- Main frame of a small four-rotor aircraft; carries everything else. 2,000 a year.
- Datum: centre of the four motors, nose toward −y.
- Motors at (±46, ±37) mm, each on four M2 screws on a 9 mm circle, at 45° to the line from the centre. A shaft end with a 4 mm clip reaches 1.5 mm below each motor's face.
- Posts on M2 screws at (±9, −28.5) and (±8, 37).
- Electronics on four M2 screws, 18.03 mm from the centre on both centre lines.
- Two upright camera plates, 1.5 mm thick, with tabs 3.6 mm long at (±7.75, −35.4), their edges chamfered 0.3 mm. From y = −41.05 forward these plates reach down in front of the frame's nose.
- Full thrust is 3.5 N up at each motor. Propellers of 63 mm blow down past the plate.
- Crashes load the motor ends from any side. Damage must be visible to the eye.
- Flown outdoors in dry weather; mass matters.

Thrust is small and crashes are not, so I want a plate that bends visibly instead of splitting inside: aluminium 7075-T6, 2.5 mm thick, routed from sheet and anodised.

Each motor hangs on two struts, 5 and 4.6 mm wide. They brace each other against side blows and leave the wash a free way down. One 5 mm strut alone would see 3.5 N × 42 mm = 147 N·mm, about 30 MPa against a yield near 500.

A 5 mm hole under each motor clears the shaft's clip. The tab slots have 0.05 mm of play and round ends that a cutter leaves anyway.

Three recesses, 1.7 mm deep, leave a 0.8 mm floor in the body, away from the struts, and a 4.5 mm hole near each tip removes more metal. Outer rims have a 0.3 mm chamfer for hands and wires. With no joints nothing works loose, but one bent arm costs the whole plate.

The model, in FreeCAD:

```python
"""Bottom plate. An arm bears 55 N and rings at about 200 Hz."""

import math
import FreeCAD as App
import Part
from FreeCAD import Vector

M2_CLEAR = 2.2
MOTOR_X, MOTOR_Y = 46, 37
ARM_ANGLE = math.degrees(math.atan2(MOTOR_Y, MOTOR_X))
PLATE_T = 2.5
EDGE_BREAK, CHAMFERED = 0.3, 30  # the plates' chamfer, and the shortest rim that has it
FRONT_POST, REAR_POST = (9, -28.5), (8, 37)
POSTS = [(side * x, y) for x, y in (FRONT_POST, REAR_POST) for side in (1, -1)]
ROTORS = {"front left": (1, -1, 210), "front right": (-1, -1, 225), "rear right": (-1, 1, 134), "rear left": (1, 1, 152)}  # side, end, angle of the propeller's screws (not used here)
SIDE_STRUT, END_STRUT = ((19.8, 3.6), 54.5, 5, 32), ((13, 26.5), 13, 4.6, 23.5)
WAIST_X, BODY_X, BODY_Y, FORK_Y, NECK_RUN = 22.6, 13.6, 13.7, 3.3, -9.5
NOSE_X, NOSE_Y, SCALLOP_X, SCALLOP_Y = 10.6, -41, 6, -35.5
TAIL_R, TAIL_NOTCH = 3.2, (4, 36.7)
PAD = [(-3.8, 6.9, 3), (0, 5.2, 3), (3.8, 6.9, 3), (10.8, 1.4, 2)]  # outward, across, radius
MOTOR_PCD, CLIP_HOLE = 9, 5  # motor face: four M2 on a 9 mm circle
WINDOW, TIE_SLOT, TIE_SLOT_Y, SPARE_SLOT, SPARE_SLOT_R = 10.5, (10.5, 4.2), 13.2, (4.8, 2.2), 12.7
RECESSES, RECESS_R, RECESS_DEPTH = [(-31.7, 12, 5), (0, 24, 2 * TIE_SLOT_Y), (32, 19, 5)], 2, 1.7  # y, width, length
TIP_HOLE, TIP_HOLE_AT = 4.5, 6.5
FC_PITCH = 25.5
STACK = [(FC_PITCH / math.sqrt(2) * x, FC_PITCH / math.sqrt(2) * y) for x, y in ((1, 0), (0, 1), (-1, 0), (0, -1))]
CAMERA_W, SIDE_T = 14, 1.5  # takes a 14 mm nano camera
TAB_Y = -35.4
TAB_L = 3.6
TAB_PLAY = 0.05
FC_TURN = 45


def rounded(corners):
    """A face through the corners (x, y, radius)."""
    points = [Vector(x, y, 0) for x, y, _ in corners]
    arcs = []
    for i, (_, _, radius) in enumerate(corners):
        corner = points[i]
        back = (points[i - 1] - corner).normalize()
        ahead = (points[(i + 1) % len(points)] - corner).normalize()
        half_angle = back.getAngle(ahead) / 2
        run = radius / math.tan(half_angle)
        middle = (back + ahead).normalize() * (radius / math.sin(half_angle) - radius)
        arcs.append((corner + back * run, corner + middle, corner + ahead * run))
    edges = []
    for i, arc in enumerate(arcs):
        edges.append(Part.LineSegment(arcs[i - 1][2], arc[0]).toShape())
        edges.append(Part.Arc(*arc).toShape())
    return Part.Face(Part.Wire(edges))


def flipped(corners, x=1, y=1):
    """The mirror image of a run of corners, in reverse order."""
    return [(x * a, y * b, r) for a, b, r in reversed(corners)]


def turned(x, y, angle, origin=(0, 0)):
    c, s = math.cos(math.radians(angle)), math.sin(math.radians(angle))
    return origin[0] + x * c - y * s, origin[1] + x * s + y * c


def rounded_rectangle(width, length, radius, origin=(0, 0), angle=0):
    x, y = width / 2, length / 2
    return rounded([(*turned(u, v, angle, origin), radius) for u, v in ((-x, -y), (x, -y), (x, y), (-x, y))])


def slot(length, width, origin, angle=0):
    """A face with round ends, centred on the origin."""
    r = width / 2
    a = length / 2 - r
    outline = [(-a, -r), (a, -r), (a + r, 0), (a, r), (-a, r), (-a - r, 0)]
    p = [Vector(*turned(u, v, angle, origin), 0) for u, v in outline]
    return Part.Face(Part.Wire([
        Part.LineSegment(p[0], p[1]).toShape(),
        Part.Arc(p[1], p[2], p[3]).toShape(),
        Part.LineSegment(p[3], p[4]).toShape(),
        Part.Arc(p[4], p[5], p[0]).toShape(),
    ]))


def on_strut(strut, run, side=0):
    """A point so far along a strut: on its centre line, or on its left (1) or right (-1) edge."""
    return turned(run, side * strut[2] / 2, strut[1], strut[0])


def edge_at(strut, side, x=None, y=None):
    """Where an edge of a strut reaches x or y."""
    x0, y0 = on_strut(strut, 0, side)
    slope = math.tan(math.radians(strut[1]))
    return (x, y0 + (x - x0) * slope) if y is None else (x0 + (y - y0) / slope, y)


def arm_place(side, end):
    """At a motor's axis, with x outward along its arm."""
    angle = math.degrees(math.atan2(end * MOTOR_Y, side * MOTOR_X))
    return App.Placement(Vector(side * MOTOR_X, end * MOTOR_Y, 0), App.Rotation(Vector(0, 0, 1), angle))


MOTOR_HOLES = [turned(MOTOR_PCD / 2, 0, 45 + 90 * k) for k in range(4)]
SIDE_X = (CAMERA_W + SIDE_T) / 2


def tab_slots():
    """The round ends meet the tabs' chamfered corners."""
    return [slot(TAB_L + 0.6 + TAB_PLAY, SIDE_T + TAB_PLAY, (x, TAB_Y), 90) for x in (SIDE_X, -SIDE_X)]


def recesses():
    return [rounded_rectangle(width, length, RECESS_R, (0, y)) for y, width, length in RECESSES]


def rims(plate):
    """The edges of a plate's outline and large windows, on its top face and its underside."""
    faces = sorted(plate.Faces, key=lambda face: face.CenterOfMass.z)
    return [edge for face in (faces[-1], faces[0]) for wire in face.Wires if wire.Length > CHAMFERED for edge in wire.Edges]


def nose():
    """Corners of the nose, from the centre line outward."""
    return [(SCALLOP_X - 1.5, SCALLOP_Y, 4), (SCALLOP_X, NOSE_Y, 0.8), (NOSE_X, NOSE_Y, 1.5)]


pad = [(*turned(u, v, ARM_ANGLE, (MOTOR_X, MOTOR_Y)), r) for u, v, r in flipped(PAD, y=-1)[::-1] + PAD[::-1]]
arm = [(*edge_at(SIDE_STRUT, -1, x=WAIST_X), 5), (*on_strut(SIDE_STRUT, SIDE_STRUT[3], -1), 7), *pad, (*on_strut(END_STRUT, END_STRUT[3], 1), 7)]
tail_x, tail_y = REAR_POST[0] + TAIL_R, REAR_POST[1] + TAIL_R
tail = [(*edge_at(END_STRUT, 1, x=tail_x), 1.5), (tail_x, tail_y, 3), (TAIL_NOTCH[0] + 1.5, tail_y, 2.5), (*TAIL_NOTCH, 1.5)]
half = nose() + flipped([*arm, (*edge_at(END_STRUT, 1, x=NOSE_X), 3)], y=-1) + arm + tail
side_slope, end_slope = math.tan(math.radians(SIDE_STRUT[1])), math.tan(math.radians(END_STRUT[1]))
apex_x = (edge_at(END_STRUT, -1, x=0)[1] - edge_at(SIDE_STRUT, 1, x=0)[1]) / (side_slope - end_slope)
apex = edge_at(SIDE_STRUT, 1, x=apex_x)
fork = [(*apex, 2.2), (*on_strut(END_STRUT, NECK_RUN, -1), 1.5), (BODY_X, BODY_Y, 3), (BODY_X, FORK_Y, 1.3), (*edge_at(SIDE_STRUT, 1, y=FORK_Y), 1.3)]

windows = []
holes = []  # centre, diameter
for side, end, _ in ROTORS.values():
    windows.append(rounded(flipped(fork, side, end)))
    place = arm_place(side, end)
    holes.append((place.Base, CLIP_HOLE))
    holes += [(place.multVec(Vector(x, y, 0)), M2_CLEAR) for x, y in MOTOR_HOLES]
    holes.append((place.multVec(Vector(TIP_HOLE_AT, 0, 0)), TIP_HOLE))
windows.append(rounded_rectangle(WINDOW, WINDOW, 1.5, angle=FC_TURN))
windows += [slot(*TIE_SLOT, (0, y)) for y in (TIE_SLOT_Y, -TIE_SLOT_Y)]
windows += [slot(*SPARE_SLOT, turned(SPARE_SLOT_R, 0, angle), angle) for angle in (45, 135, 225, 315)]
holes += [(Vector(x, y, 0), M2_CLEAR) for x, y in POSTS + STACK]
windows += tab_slots()

cuts = [face.extrude(Vector(0, 0, PLATE_T)) for face in windows]
cuts += [Part.makeCylinder(diameter / 2, PLATE_T, centre) for centre, diameter in holes]
plate = rounded(half + flipped(half, x=-1)).extrude(Vector(0, 0, PLATE_T))
plate = plate.cut(cuts).Solids[0]
plate = plate.makeChamfer(EDGE_BREAK, rims(plate))

floors = [face.translated(Vector(0, 0, PLATE_T)).extrude(Vector(0, 0, -RECESS_DEPTH)) for face in recesses()]
plate = plate.cut(floors)

result = plate
Part.show(result)
```
